This is the upper hull of a small underwater logger, under 1.5 bar from outside. Heights count from the lower fitting's face.

- Below, it is cemented into a PVC union socket, 48.4 mm in diameter and 28.5 deep. Above, a tee's socket of the same diameter takes 30 mm; its face is at 62.7. Both hubs are 60.3 mm outside.
- A cable fitting screws into the front at 7.5: M10 x 1, with a 12.8 mm flange, an 8.6 mm neck 2.3 long, and an O-ring 8.5 x 1.5.
- A logger carrier hangs from the lower end. Its 39.8 mm flange meets the end face. Its 35.6 mm stem has two spring fingers whose barbs, 37.2 mm across, lie 17.4 mm above that face. It must come out by a firm pull.
- Sensor wires run through, with 60 mm of slack.

Ten a year.

Two-inch pipe has the right outside, but its wall is too thin to turn down to 48.3 mm. This piece is therefore turned from thicker PVC stock and cemented like the fittings.

It is 120.7 mm long, with spigots of 28 and 30 mm and a 60.3 mm body flush with both hubs. The 40 mm bore gives the wires room and leaves 4.15 mm of spigot wall: 0.15 × 48.3 / (2 × 4.15) = 0.9 MPa.

At the lower end the bore narrows to 36 mm for 17 mm. The barbs spring out behind this throat, on a slope of 55° to the axis, so a pull can press them in again.

For the cable fitting I mill a flat seat, 13 mm wide and 2 deep, then an 11 mm O-ring bore 2.3 deep. The ring is squeezed from 1.5 to 1.2 mm, or 20%. The 10.15 mm wall still leaves over 5.8 mm for the thread.

The model, in CadQuery:

```python
"""Main pipe."""

import math
import cadquery as cq

PIPE_D = 60.3  # 2 inch
NECK_D = 48.3  # 1-1/2 inch
LEAD_IN = 1
BREAK = 0.4
SOCKET_L = 28
SEAM_Z = 425
TEE_Z = 548
TEE_ARM = 60.3
TEE_SPIGOT_L = 30
PIPE_Z = SEAM_Z - SOCKET_L
PIPE_L = TEE_Z - TEE_ARM + TEE_SPIGOT_L - PIPE_Z
PIPE_BORE, THROAT_D, THROAT_L, THROAT_ANGLE = 40, 36, 17, 55  # the carrier snaps in behind the throat
THROAT_SLOPE = math.tan(math.radians(THROAT_ANGLE))
WELL_Z = 432.5
WELL_SEAT_D = 13
WELL_SEAT_DEEP = 2
WELL_GLAND = 11
WELL_GLAND_L = 2.3
WELL_THREAD = 10


def half_section(*corners):
    """The sketch of a turned piece, from corners given as (diameter, z)."""
    return cq.Workplane("XZ").polyline([(d / 2, z) for d, z in corners]).close()


def main_pipe_turned():
    """z = 0 is the end of the spigot for the union; the other spigot takes the tee."""
    upper, step = PIPE_L - TEE_SPIGOT_L, (PIPE_BORE - THROAT_D) / 2 / THROAT_SLOPE
    return half_section(
        (THROAT_D + 2 * LEAD_IN, 0),
        (NECK_D - 2 * LEAD_IN, 0),
        (NECK_D, LEAD_IN),
        (NECK_D, SOCKET_L),
        (PIPE_D, SOCKET_L),
        (PIPE_D, upper - BREAK),
        (PIPE_D - 2 * BREAK, upper),
        (NECK_D, upper),
        (NECK_D, PIPE_L - LEAD_IN),
        (NECK_D - 2 * LEAD_IN, PIPE_L),
        (PIPE_BORE + 2 * LEAD_IN, PIPE_L),
        (PIPE_BORE, PIPE_L - LEAD_IN),
        (PIPE_BORE, THROAT_L + step),
        (THROAT_D, THROAT_L),
        (THROAT_D, LEAD_IN),
    ).revolve(360, (0, 0), (0, 1))


well = cq.Workplane("XZ", origin=(0, -PIPE_D / 2, WELL_Z - PIPE_Z))
well_seat = cq.Workplane("XZ", origin=(0, -PIPE_D / 2 + WELL_SEAT_DEEP, WELL_Z - PIPE_Z))

result = (
    main_pipe_turned()
    .copyWorkplane(well)
    .pushPoints([(0, 0)])
    .cboreHole(WELL_THREAD, WELL_SEAT_D, WELL_SEAT_DEEP, depth=PIPE_D / 4)
    .copyWorkplane(well_seat)
    .pushPoints([(0, 0)])
    .cskHole(WELL_GLAND, WELL_GLAND + 2 * BREAK, 90, depth=WELL_GLAND_L)
)
```
